A 4.8 mm round cable with a polyurethane jacket leaves a sealed motor cartridge through a hollow steel shaft, and this piece must seal it there to IP54 and stop a pull of 100 N from reaching the solder joints inside. With the shaft's inner end face as datum, the seat is 8 mm across and 11.5 mm deep, then narrows to 6 mm; the end face itself is flat out to 12 mm across, and the pull acts from the face into the seat. A brass ring, 3.5 mm long and 6.4 mm inside once crimped, is available to clamp the piece on the jacket beyond the face. It may see grease and 85 °C, and 50,000 are needed a year.

Grease and 85 °C suit NBR, compression moulded.

The body is 8.5 mm across with a 4.6 mm bore, so its 1.95 mm wall is squeezed to 1.6 mm between seat and jacket, 18 %. That makes the seal. It is 8 mm long, 3.5 mm short of the seat's floor, with a tapered tip for pushing in. Rubber keeps its volume when squeezed, and needs that room: the body has 315 mm³, which fills 85 % of the 370 mm³ that the seat has round the cable. An 11 mm body would have 435 mm³. It would jam on the floor or be forced into the 6 mm bore, and the flange might stand off the face.

A flange, 10 mm across and 2 mm thick, bears on the shaft's end face, so a pull seats the piece more firmly.

With an assumed modulus of 6 MPa and friction of 0.4, the body, squeezed out to nearly 10 mm, holds the jacket with about 64 N when new. A neck beyond the flange, 7 mm across and 4 mm long, with the brief's ring crimped over it, would bring that to about 105 N. That is an estimate, and needs a pull test.

Rubber relaxes, though, and at 85 °C about half of this grip may go in time. That leaves some 30 N of the 100 N needed, and some 50 N even with the neck, so rubber alone doesn't hold the cable for life. The piece therefore has no neck, and its flange ends flat to carry a steel washer, 5 mm inside, 10 mm outside and 1 mm thick. Behind the washer a brass ring, 5 mm inside, 7 mm outside and 3.5 mm long, is crimped on the jacket itself, to 4.2 mm inside. The washer can't enter the 8 mm seat, so the pull doesn't hang on the rubber's grip. Washer and ring are asked of the ring's designer, in place of the ring that is 6.4 mm inside once crimped, which would slide on the 4.8 mm jacket. Without them the 100 N isn't met. The polyurethane under the ring creeps too, so the pull test must be made with this ring, both new and after ageing at 85 °C.

The part in FreeCAD (millimetres):

```python
"""Grommet."""

import FreeCAD as App
import Part
from FreeCAD import Vector

CABLE_D = 4.8
GROMMET_D = 8
GROMMET_L = 8  # the squeezed rubber needs the rest of the 11.5 mm seat
GROMMET_FLANGE = 2  # carries a steel washer, held by a ring crimped on the jacket


def section(*points):
    """Half section of a round piece, from (radius, z) corners."""
    corners = [Vector(x, 0, z) for x, z in points]
    return Part.Face(Part.makePolygon(corners + corners[:1]))


r, bore = GROMMET_D / 2 + 0.25, CABLE_D / 2 - 0.1
half = section((bore, -GROMMET_L), (r - 0.5, -GROMMET_L), (r, 1 - GROMMET_L), (r, 0), (5, 0), (5, GROMMET_FLANGE),
               (bore, GROMMET_FLANGE))
grommet = half.revolve(Vector(0, 0, 0), Vector(0, 0, 1), 360)

result = grommet
Part.show(result)
```
